- Lets a white lamp show through the nose of a small drone, so that the pilot can tell its heading at dusk.
- Datum: the outer skin at the middle of the nose, on the seam between the two body shells.
- Window in the upper shell: 28 wide and 3 high, open at the seam. The shell is ABS, 0.9 thick.
- The skin slopes back at 9° to each side, blended at 60 radius in the middle; 16 out it turns the corner at 12 radius. From the seam up it leans in by 3°.
- Lamp: 3 mm, on the centre line, 1.55 above the seam, its tip 4.7 behind the skin.
- The nose hits walls and floors, so the piece must not shatter or be pushed in or out.
- 200,000 a year.

A clear piece at the very front of a drone takes knocks, so I choose polycarbonate for its toughness, injection moulded.

The bar follows the curve of the nose, 27.8 mm wide in the 28 mm window. It is 2.9 mm high in the window's 3 mm: at the full height, a bar moulded slightly over size would hold the seam open. Its face lies 0.3 mm inside the skin at the seam, so the shell's edge meets a flat wall first. It is 1.8 mm thick at the seam and 1.7 mm at the top, and its back stays about 2.6 mm clear of the lamp.

An ear at each end runs 2 mm behind the shell's wall. The ears are 1 mm thick at the seam and 0.9 mm at the top, with a gap for adhesive that is 0.2 mm at the seam, and they keep the bar from coming out forward; the adhesive holds it against a push from outside. The gate sits on the end of one ear, out of sight. No wall is undercut in height, so the bar lies in one half of the tool under a flat face. With no draft the clear front would drag and scuff on its way out, so every wall leans in by 1° from the seam up, which takes 0.05 mm off each side at the top.

The part in CadQuery (millimetres):

```python
"""Light bar, placed as in the drone: the nose points to -y, z is up, and the brief's datum is at (0, -76.77, 24.3)."""

import math
import cadquery as cq

WALL = 0.9
SEAM = 24.3  # upper shell on lower shell
PLAN = [(0, -77.5, 60), (16, -75, 12), (26.5, -64, 12), (28.5, -45, 60), (28.5, -23, 4), (21.5, -15, 6), (21.5, 10, 80), (18, 53, 6), (12.5, 57.5, 6)]
BAR_HALF, BAR_HIGH, BAR_EAR = 14, 3, 2  # light bar in the nose
BAR_PLAY, BAR_DRAFT = 0.1, 1  # its play in the window's height; draft of all its walls, degrees


def lean(height, draft):
    return abs(height) * math.tan(math.radians(draft))


def both_sides(half):
    return half + [(-x, y, r) for x, y, r in half[::-1] if x]


def outline(corners, z=0.0, inset=0.0):
    """The closed wire through corners (x, y, radius), listed counter-clockwise, moved in by inset."""
    arcs = []
    for k, (x, y, r) in enumerate(corners):
        here = cq.Vector(x, y)
        come = (here - cq.Vector(*corners[k - 1][:2])).normalized()
        go = (cq.Vector(*corners[(k + 1) % len(corners)][:2]) - here).normalized()
        hand = math.copysign(1, come.cross(go).z)
        left_in, left_out = cq.Vector(-come.y, come.x), cq.Vector(-go.y, go.x)
        mitre = (left_in + left_out) * (1 / (1 + come.dot(go)))
        r = max(r - hand * inset, 0.2)
        centre = here + mitre * (inset + hand * r)
        arcs.append([centre - way * (hand * r) for way in (left_in, mitre.normalized(), left_out)])
    start = arcs[0][0]
    wire = cq.Workplane("XY", origin=(0, 0, z)).moveTo(start.x, start.y)
    for k, (first, middle, last) in enumerate(arcs):
        if k:
            wire = wire.lineTo(first.x, first.y)
        wire = wire.threePointArc((middle.x, middle.y), (last.x, last.y))
    return wire.close()


def block(half):
    """A drafted block across the nose, half wide to each side at the seam."""
    return (
        cq.Workplane("XY", origin=(0, (y0 + y1) / 2, SEAM))
        .rect(2 * half, y1 - y0)
        .extrude(top - SEAM, taper=BAR_DRAFT)
    )


nose, y0, y1, top = both_sides(PLAN), PLAN[0][1] - 2, PLAN[1][1] + 8, SEAM + BAR_HIGH - BAR_PLAY

ears = (
    outline(nose, SEAM, WALL + 0.2)
    .extrude(top - SEAM, taper=BAR_DRAFT)
    .intersect(block(BAR_HALF + BAR_EAR))
)

# The back, drawn downward so that it too leans into the bar toward the top
back = (
    outline(nose, top + 1, 2 * WALL + 0.3 - lean(top + 1 - SEAM, BAR_DRAFT))
    .extrude(top - SEAM + 2, taper=BAR_DRAFT)
    .mirror("XY", (0, 0, top + 1))
)

bar = (
    outline(nose, SEAM, 0.3)
    .extrude(top - SEAM, taper=BAR_DRAFT)
    .intersect(block(BAR_HALF - 0.1))
    .union(ears)
    .cut(back)
)

result = bar
```
